Four of these carry the removable load deck of a factory robot, and each holds the deck down by a steel stud. Take the top of the 10 mm aluminium frame plate as datum. The plate has a 16.2 mm hole on the post's axis, and the deck's rib, 20 wide, rests 59 mm above it. From the rib hangs a stud 16 in diameter and 28 long, with a screw head 6 high below it. The stud has a waist of 11 diameter from 13.5 to 17.5 below the rib.

All four studs enter at once, so each needs 0.5 mm of play all round. A fitter must draw the stud down and free it with a hand tool from the robot's end. At worst one post carries 3 kN downwards. The yearly need is 1,200.

Turned from 32 mm 6061 bar, the post welds to the frame plate, and a 16 x 5 spigot centres it in the plate's hole. The 17 mm bore gives the stud its 0.5 of play. It is 38 deep, 4 more than stud and screw head need, and leaves 21 mm of solid metal below. A 1 mm chamfer leads the stud in.

The rib covers 312 mm² of the ring between 19 and 32 diameter, so 3 kN makes only 9.6 MPa.

For the hold-down, an M8 thread crosses the wall 42 above the plate, which is 17 below the rib. A cone-point set screw there meets the lower flank of the stud's waist and wedges it downwards. The wall is 7.5 thick, six pitches of thread. Facing, boring and tapping wait until the frame is welded, so that the four posts agree with one another.

The model, in FreeCAD:

```python
"""Deck post. Its bore takes a deck stud; the set screw's thread looks along +y."""

import FreeCAD as App
import Part
from FreeCAD import Vector

DECK_TOP = 250
DECK_SKIN = 6
RIB = 20
DECK_LOW = DECK_TOP - DECK_SKIN - RIB
PLATE = 10
END_PLATE_LOW = 155
END_PLATE_TOP = END_PLATE_LOW + PLATE
POST_D, POST_SPIGOT, POST_BORE, POST_CHAMFER = 32, (16, 5), (17, 38), 1
LOCK_Z = 207
EDGE = 0.5  # lead-in chamfer of turned pieces


def lathe(corners):
    """Revolves the section (radius, z) about z."""
    points = [Vector(x, 0, z) for x, z in corners]
    section = Part.Face(Part.makePolygon(points + points[:1]))
    return section.revolve(Vector(0, 0, 0), Vector(0, 0, 1), 360)


r, spigot, sunk, top = POST_D / 2, POST_SPIGOT[0] / 2, POST_SPIGOT[1], DECK_LOW - END_PLATE_TOP
bore, floor = POST_BORE[0] / 2, top - POST_BORE[1]
post = lathe([(0, -sunk), (spigot - EDGE, -sunk), (spigot, EDGE - sunk), (spigot, 0), (r, 0), (r, top), (bore + POST_CHAMFER, top), (bore, top - POST_CHAMFER), (bore, floor), (0, floor)])
post = post.cut(Part.makeCylinder(8 / 2, r, Vector(0, r, LOCK_Z - END_PLATE_TOP), Vector(0, -1, 0)))

result = post
Part.show(result)
```
